Eight of these hold the two decks of a drone's hub 40 mm apart, on a circle of radius 95 mm, which makes 1,600 a year. The lower deck is 2 mm thick and the upper stack 4.5 mm, both with clearance holes for M3 screws, and the decks must come apart for service. Nearer the rim, sixteen aluminium cheeks of the same height are screwed between the decks too. If someone lifts the 13 kg aircraft by its upper deck, each standoff carries 16 N in tension, with no help counted from the cheeks; it works outdoors in dry weather.

With only 16 N to carry, the screw sets the size. A 5 mm round leaves a 1 mm wall outside an M3 thread, 12.6 mm² of metal, so the pull is about 1.3 MPa. It is turned from 6061 bar, which gives square ends and a true 40 mm length; the length matters because the eight set the gap together with the sixteen cheeks.

Each end has its own blind M3 hole, threaded 8 mm deep in a 10 mm core, so that either deck can come off while the other stays screwed on. A plain round would not make that sure: a tight screw can turn it and so loosen the screw at its other end. So two flats are milled in its solid middle, 4 mm across and 6 mm long, by which a spanner holds it. They leave 17.6 mm² of metal, more than there is round the threads. An M3 x 8 screw through the lower deck engages 6 mm, and an M3 x 10 through the upper stack 5.5 mm. The middle 20 mm stays solid. Edges are broken by 0.2 mm, which keeps most of the end face as a seat.

The part in build123d (millimetres):

```python
"""Standoff."""

from build123d import *

CORE = {2.5: 2.05, 3: 2.5, 4: 3.3}  # tap drills
THREAD_DEPTH, CORE_DEPTH = 8, 10  # blind M3 holes
HUB_GAP = 40
STANDOFF_D = 5
POST_EDGE = 0.2
FLATS_W, FLATS_L = 4, 6  # across the two spanner flats, and their length
CENTRED_MIN, CENTRED_MAX = (Align.CENTER, Align.CENTER, Align.MIN), (Align.CENTER, Align.CENTER, Align.MAX)


def tapped_hole(size=3, depth=THREAD_DEPTH, core_depth=CORE_DEPTH):
    """A blind tapped hole, from z = 0 downward."""
    with BuildPart(mode=Mode.PRIVATE) as hole:
        Cylinder(size / 2, depth, align=CENTRED_MAX)
        Cylinder(CORE[size] / 2, core_depth, align=CENTRED_MAX)
    return hole.part


length = HUB_GAP

hole = tapped_hole()
with BuildPart() as part:
    Cylinder(STANDOFF_D / 2, length, align=CENTRED_MIN)
    chamfer(part.edges().filter_by(GeomType.CIRCLE), POST_EDGE)
    if length <= 2 * CORE_DEPTH:
        Hole(3 / 2)
    else:
        with Locations(Pos(0, 0, length), Rot(180, 0, 0)):
            add(hole, mode=Mode.SUBTRACT)
    with Locations(*[(0, s * (FLATS_W + STANDOFF_D) / 2, length / 2) for s in (1, -1)]):  # a spanner holds the post here while a screw is turned
        Box(STANDOFF_D, STANDOFF_D, FLATS_L, mode=Mode.SUBTRACT)

result = part.part
```
